Some links of a gripper turn below its frame plate, with a gap between link and plate. This part fills the gap and steadies the pivot screw. The datum is the plate's underside, on the screw's axis.

- The plate is 3 mm thick aluminium with a reamed 4.5 mm hole; nothing may stand above its upper face.
- The link's rubbing face lies 3.6 mm below the plate and needs 0.1 mm of end play. Its eye is 6.5 mm across.
- A fully threaded M3 screw passes through and must have no more play than in a 3.03 mm reamed hole, give or take 0.03 mm.
- The link is 3 mm thick and can load the screw sideways with 190 N.
- The part must stay in the plate when the screw is out.
- Indoors, greased; 60,000 a year.

The pivot screw cannot be clamped tight, so something must hold it straight close to the link. A loose ring would leave it overhanging by 5.1 mm from plate to link middle: 190 x 5.1 / 1.34 mm³ = 720 MPa, far beyond a class 4.8 screw's 340 MPa. I give the spacer a shank that presses into the plate. The screw then overhangs by 1.9 mm, as the 0.3 mm countersink at the bore's mouth does not bear it, and sees 190 x 1.9 / 1.34 mm³, about 270 MPa.

The shank is 4.52 mm for the 4.5 mm hole, and 2.8 mm long so that it ends below the plate's upper face. The body is 6 mm across and 3.5 mm long, which leaves the 0.1 mm end play.

Brass turns quickly from 6 mm bar. Shank and bore are cut in one chucking to keep them concentric. The bore starts at 3.07 mm, because nickel plating and the press fit close it. A chamfer leads the shank into its hole.

The part in build123d (millimetres):

```python
"""Spacer. z = 0 is its face toward the link; the plate's underside, the brief's datum, lies at z = 3.5, and the shank points up."""

from build123d import *

PLATE = 3.0
PIVOT_HOLE = 3.03  # reamed, greased: 0.03 of play on a full M3 and 0.15 on the thinnest plated thread
LEAD_IN = 0.3  # on each face from which a screw or spacer enters a drilled hole
SPACER_SEAT = 4.5  # reamed H7
POST_DIAMETER, POST_CHAMFER = 6.0, 0.3
WASHER = 0.5
SPACER_LENGTH = PLATE + WASHER  # the gap of 3.6 between plate and link, less 0.1 of end play
SHANK_LENGTH, SHANK_PRESS = 2.8, 0.02  # pressed into the base, the spacer bears its screw to within 0.4 of the crank or link
SPACER_BORE = PIVOT_HOLE + 0.04  # bored; the nickel and the press fit close it to a pivot hole's size
UNDERSIDE = Plane.XY.rotated((180, 0, 0))
UP = (Align.CENTER, Align.CENTER, Align.MIN)


def from_below(*points):
    return [Pos(*p) * UNDERSIDE.location for p in points]


with BuildPart() as spacer:
    Cylinder(POST_DIAMETER / 2, SPACER_LENGTH, align=UP)
    with Locations((0, 0, SPACER_LENGTH)):
        Cylinder((SPACER_SEAT + SHANK_PRESS) / 2, SHANK_LENGTH, align=UP)
    rims = spacer.edges().filter_by(GeomType.CIRCLE).group_by(Axis.Z)
    chamfer(rims[0] + rims[-1], POST_CHAMFER)
    with Locations(*from_below((0, 0))):
        CounterSinkHole(SPACER_BORE / 2, SPACER_BORE / 2 + LEAD_IN, counter_sink_angle=90)

result = spacer.part
```
